A flat link, 1 mm thick with a 2.6 mm hole, must swing freely on the outside of a 1.2 mm steel sheet that has a 1.8 mm hole. Taking the sheet's outer face as datum, the link runs from 0.1 to 1.1 mm, and the frame's leg stands at 4 mm. If the mechanism jams as the stamp is struck, the link pulls or pushes across the pivot with about 130 N. Each stamp has four such pivots, so 240,000 a year are needed, and they are never taken apart.

The pivot must hold for good yet leave the link loose, so it is a shoulder rivet, cold headed from C10C wire and nickelled. At 240,000 a year heading wastes hardly any metal, and the soft steel can be staked.

The shoulder is 2.5 mm in diameter, 0.1 mm less than the link's hole, and 1.2 mm long. It seats on the sheet, so staking can't pinch the link: 0.1 mm of play stays on each side. The head, 4.6 mm across and 0.8 mm thick, ends 2 mm from the sheet, well inside the leg.

A 1.8 mm tail passes through the sheet and is staked to 2.8 mm behind it. The tail is the weakest section: 130 N over 2.5 mm² is 51 MPa in shear.

The model, in FreeCAD:

```python
"""Link rivet."""

import FreeCAD as App
import Part
from FreeCAD import Vector

PLATE_T = 1.2
HEAD_X = 29.5
LINK_T = 1
LINK_X = 29.6
PIVOT_D = 2.5
TAIL_D = 1.8

sheet = PLATE_T
shoulder = LINK_X + LINK_T - HEAD_X + 0.1

bottom = -sheet - 0.5
top = shoulder + 0.8

tail = Part.makeCylinder((TAIL_D + 1) / 2, 0.5, Vector(0, 0, bottom))
neck = Part.makeCylinder(TAIL_D / 2, sheet, Vector(0, 0, -sheet))
pivot = Part.makeCylinder(PIVOT_D / 2, shoulder)
head = Part.makeCylinder(4.6 / 2, 0.8, Vector(0, 0, shoulder))
rivet = tail.multiFuse([neck, pivot, head])

rims = [
    e
    for e in rivet.Edges
    if e.BoundBox.ZMax < bottom + 0.01 or e.BoundBox.ZMin > top - 0.01
]
result = rivet.makeChamfer(0.2, rims)
Part.show(result)
```
